Round the help button of a desk robot goes a glowing ring, which also guides the button and carries its circuit board. The datum is the centre of the button's hole on the body's outer skin; the hole's axis points outward and 25 degrees up.
- Hole: 31.2 mm. The body is round there, 67 mm in radius, with a 2.4 mm wall.
- Button cap: 25 mm across. Its flange is 27.3 across and 1.2 thick, with its front 9.7 behind the datum and a flat on top, 12.7 from the centre. It moves 0.15 outward and 0.25 inward, and may rock, but not turn.
- Board with lamps and switch: its front lies 12 behind the datum, with two 2.2 mm screws 35 apart.
- Fixing: two bosses hang inside the body with level ends, 26.5 to each side and, measured level and plumb, 17.4 behind and 5.1 below the datum. Their 2.2 mm screws come from below.
- 20,000 a year.

The ring must pass light and hold screws, so it is moulded in diffusing polycarbonate, lit from the board behind.

It is 30.8 mm across at the face, with a 25.5 mm bore that leaves the cap 0.25 mm all round. At the back the bore widens to a pocket for the cap's flange. Its shoulder keeps the cap in, and a flat in the pocket keeps it upright.

The body's round wall falls back beside the hole, so the 62 mm wide flange sits 10.5 mm behind the skin, where its ends clear the wall. Two bosses on it take the board's screws. Their pilot holes are 1.85 mm, since polycarbonate cracks round a tighter one.

The ring leans but the body's bosses are level, so two level forks, 2 mm thick, reach back to them. Their slots are open at the end: a round hole there would lie across the mould's draw and need a slide.

The part in FreeCAD (millimetres):

```python
"""Light ring. The ring, with two bosses for the button's board and two level forks that are screwed up into the body.
The origin is the datum; z points out along the hole's axis, and y up the face."""

import math
import FreeCAD as App
import Part
from FreeCAD import Vector

DRAFT = 1
BIG, SMALL = 2.9, 2.2  # thread-forming screws
BOSS = {BIG: 6, SMALL: 4.6}
PILOT, PC_PILOT = {BIG: 2.3, SMALL: 1.75}, 1.85  # polycarbonate cracks round a tighter hole
CLEAR = {BIG: 3.2, SMALL: 2.5}
BODY_R = 77
SEAM = 18
FLANK_R = 160
FLANK_LEAN = 14.5
BUTTON_Z, RING_D, CAP_D, RING_FACE = 46, 31, 25, -0.4
RING_SEAT, RING_EAR, RING_PITCH, CAP_FLANGE, CAP_FLAT = -10.5, 1.5, 35, 1.2, 12.7
CAP_PLAY = 0.15
CAP_ROOM = 1.1
FORK_X, FORK_Y, FORK = 26.5, 6.5, (8.6, 10.5, 2)


def polar(r, angle):
    return r * math.cos(math.radians(angle)), r * math.sin(math.radians(angle))


def taper(depth, angle=DRAFT):
    return abs(depth) * math.tan(math.radians(angle))


FLANK_CENTRE = (BODY_R - polar(FLANK_R, FLANK_LEAN)[0], SEAM - polar(FLANK_R, FLANK_LEAN)[1])

RING_SCREWS = [(s * RING_PITCH / 2, 0) for s in (-1, 1)]
CAP_BACK, CAP_POCKET_R = RING_SEAT - RING_EAR + CAP_ROOM, CAP_D / 2 + 1.4
BUTTON = App.Rotation(Vector(1, 0, 0), math.degrees(math.acos((BUTTON_Z - FLANK_CENTRE[1]) / FLANK_R)))
FORK_PLANE = App.Placement(Vector(0, 0, RING_SEAT - RING_EAR), BUTTON.inverted())  # level, in the ring's axes


def peg(at, tip, root, d, draft=0.7):
    """A drafted pin along z, d across at its tip."""
    return Part.makeCone(d / 2, d / 2 + taper(root - tip, draft), abs(root - tip), Vector(*at, tip), Vector(0, 0, root - tip))


def pilot(at, mouth, floor, screw, d=None):
    """The cored hole of a screw boss: a lead-in, straight where the thread grips, and drafted beyond."""
    r, way, deep = (d or PILOT[screw]) / 2, math.copysign(1, floor - mouth), abs(floor - mouth)
    grip = min(deep, 2.7 * screw)
    wall = [(r + 0.3, 0), (r, 0.3), (r, grip)] + [(r - taper(deep - grip, 0.7), deep)] * (deep > grip)
    return turned((0, mouth), *((x, mouth + way * z) for x, z in wall), (0, floor)).translated(Vector(*at, 0))


def turned(*points):
    """A solid of revolution about z through (r, z) points."""
    wire = Part.makePolygon([Vector(r, 0, z) for r, z in points + points[:1]])
    return Part.Face(wire).revolve(Vector(0, 0, 0), Vector(0, 0, 1), 360)


def drafted(corners, low, high):
    """A plate that narrows upwards. Its corners are arcs (x, y, r, start, end), counterclockwise round the plate;
    an inside corner has r = 0 at the foot and opens into a small cone."""

    def point(corner, angle, z):
        dx, dy = polar(corner[2] - taper(z - low), angle)
        return Vector(corner[0] + dx, corner[1] + dy, z)

    walls, foot, head = [], [], []
    for corner, following in zip(corners, corners[1:] + corners[:1]):
        x, y, r, start, end = corner
        first = min(start, end)
        slant = Part.makeLine(point(corner, first, low), point(corner, first, high))
        walls.append(slant.revolve(Vector(x, y, 0), Vector(0, 0, 1), abs(end - start)))
        for z, rim in ((low, foot), (high, head)):
            if r > 0 or z == high:
                rim.append(Part.Arc(*(point(corner, a, z) for a in (start, (start + end) / 2, end))).toShape())
        a, b = point(corner, end, low), point(following, following[3], low)
        if a.distanceToPoint(b) > 1e-6:
            c, d = point(following, following[3], high), point(corner, end, high)
            foot.append(Part.makeLine(a, b))
            head.append(Part.makeLine(d, c))
            walls.append(Part.Face(Part.makePolygon([a, b, c, d, a])))
    caps = [Part.Face(Part.Wire(rim)) for rim in (foot, head)]
    return Part.Solid(Part.Shell(walls + caps))


outer, inner, back, shoulder = RING_D / 2, CAP_D / 2 + 0.25, RING_SEAT - RING_EAR, CAP_BACK + CAP_FLANGE + CAP_PLAY

# the ring's foot, with an ear for each screw and a bar for the forks
foot_r, ear_r, bar_x, bar_y, bar_r = outer + 0.4, 3.5, FORK_X + FORK[0] / 2 + 0.3, 6.5, 0.3
ear_angle = math.degrees(math.asin(ear_r / foot_r))
bar_angle = math.degrees(math.asin(bar_y / foot_r))
right = [
    (*polar(foot_r, -bar_angle), 0, -bar_angle, -90),
    (bar_x - bar_r, bar_r - bar_y, bar_r, -90, 0),
    (bar_x - bar_r, -bar_r, bar_r, 0, 90),
    (RING_PITCH / 2 + ear_r, 0, 0, 90, 0),
    (RING_PITCH / 2, 0, ear_r, 0, 90),
    (*polar(foot_r, ear_angle), 0, 90, ear_angle),
]
left = [(-x, y, r, 180 - end, 180 - start) for x, y, r, start, end in reversed(right)]
top = [(0, 0, foot_r, ear_angle, 180 - ear_angle)]
bottom = [(0, 0, foot_r, 180 + bar_angle, 360 - bar_angle)]
ring = drafted(right + top + left + bottom, back, RING_SEAT)

wall = peg((0, 0), RING_FACE, RING_SEAT, RING_D - 0.2)
wall = wall.makeFillet(1, [e for e in wall.Edges if e.BoundBox.ZMin > RING_FACE - 0.01])
ring = ring.fuse(wall).removeSplitter()
ring = ring.cut(peg((0, 0), RING_FACE, back, 2 * inner, DRAFT))

# room for the cap's flange, whose flat keeps it upright
pocket = peg((0, 0), shoulder, back, 2 * CAP_POCKET_R, DRAFT)
pocket = pocket.common(Part.makeBox(40, 20 + CAP_FLAT + 0.25, 10, Vector(-20, -20, back - 2)))
ring = ring.cut(pocket).removeSplitter()

slot, slot_end = (CLEAR[SMALL] + 0.2) / 2, FORK_Y - CLEAR[SMALL] / 2
half = [
    (FORK[0] / 2, -1.2),
    (FORK[0] / 2 - taper(FORK[1] + 1.2, 1.5), FORK[1]),
    (slot - taper(1), FORK[1]),
    (slot - taper(FORK[1] + 1 - slot_end), slot_end),
]
profile = half + [(-x, y) for x, y in reversed(half)]
for fork_x in (-FORK_X, FORK_X):
    wire = Part.makePolygon([Vector(fork_x + x, y, 0) for x, y in profile + profile[:1]])
    fork = Part.Face(wire).extrude(Vector(0, 0, -FORK[2]))
    ring = ring.fuse(fork.transformed(FORK_PLANE.toMatrix()))
ring = ring.removeSplitter()

for at in RING_SCREWS:
    ring = ring.fuse(peg(at, back + 5.5, RING_SEAT, BOSS[SMALL])).removeSplitter()
    ring = ring.cut(pilot(at, back, back + 5.5, SMALL, PC_PILOT))

result = ring.removeSplitter()
Part.show(result)
```
